Each suction cup of a sheet loader hangs beside a square crossbar, and this bracket holds it there. It must move along the bar to suit other sheets, without holes in the bar. Seen from the cup's upright axis, the 50 x 50 mm hollow bar, its corners rounded to a radius of 5 mm, is centred 37 mm in front. The cup's guide sleeve is 24 mm in diameter, so it touches the bar's back. It has a 32 mm collar below and a nut above, 36 mm across flats. An M8 screw pressing on the bar's front is to lock the whole. Its thread is in a hexagon weld nut DIN 929 on the bracket's front, which a 10.5 mm collar centres in the screw's hole. One cup may carry 610 N. Twelve to a machine make 720 a year.

Locking from the front gives the idea: a U that reaches round the bar, with the sleeve through both its legs behind. The M8 screw, in the weld nut on the web's front, pushes the bar back against the sleeve, so one screw fixes cup and bracket and can be loosened to slide them. The hole in the web is 10.5 mm, to take the weld nut's collar: the usual 9 mm clearance hole for M8 would be 1.5 mm too small for it.

I bend it from 45 x 4 mm flat bar in S235. The legs stand 50.8 mm apart, which leaves 0.8 mm to slide, and the upper one rests on the bar. Its 610 N acts at the sleeve's axis. The weakest section lies 17 mm in front of that, where the leg leaves the flat of the bar for its rounded corner: 10.4 N m on 120 mm³ is 86 MPa.

The legs run 22 mm past the sleeve's axis, so the nut's corners still have steel under them. That nut is only run down by hand and held with thread locker: drawn tight, it would close the legs on the bar, and they would no longer slide. The 24.5 mm holes are drilled through both legs at once after bending, as the sleeve would jam in holes that the bends had shifted. In front, 2 mm of gap leaves the screw some travel.

The part in CadQuery (millimetres):

```python
"""Cup bracket."""

import cadquery as cq

WELD_NUT_COLLAR = 10.5  # DIN 929 M8, centred in the screw's hole
BAR = 50
CLAMP_W = 45
CLAMP_T = 4
CLAMP_PLAY = 0.8
CLAMP_GAP = 2
CLAMP_TAIL = 22
SLEEVE_D = 24
STEM_Y = BAR / 2 + SLEEVE_D / 2

CLAMP_HALF = (BAR + CLAMP_PLAY) / 2 + CLAMP_T
CLAMP_FRONT = -STEM_Y - BAR / 2 - CLAMP_GAP - CLAMP_T


def bent_block(front, half, radius):
    """A block from front to the clamp's tail, rounded at its two front bends."""
    return (
        cq.Workplane("XY", origin=(0, front, 0))
        .box(CLAMP_W, CLAMP_TAIL - front, 2 * half, centered=(True, False, True))
        .edges("|X and <Y")
        .fillet(radius)
    )


result = (
    bent_block(CLAMP_FRONT, CLAMP_HALF, 2 * CLAMP_T)
    .cut(bent_block(CLAMP_FRONT + CLAMP_T, CLAMP_HALF - CLAMP_T, CLAMP_T))
    .copyWorkplane(cq.Workplane("XY", origin=(0, 0, CLAMP_HALF)))
    .hole(SLEEVE_D + 0.5, 2 * CLAMP_HALF)
    .copyWorkplane(cq.Workplane("XZ", origin=(0, CLAMP_FRONT, 0)))
    .hole(WELD_NUT_COLLAR, CLAMP_T)
)
```
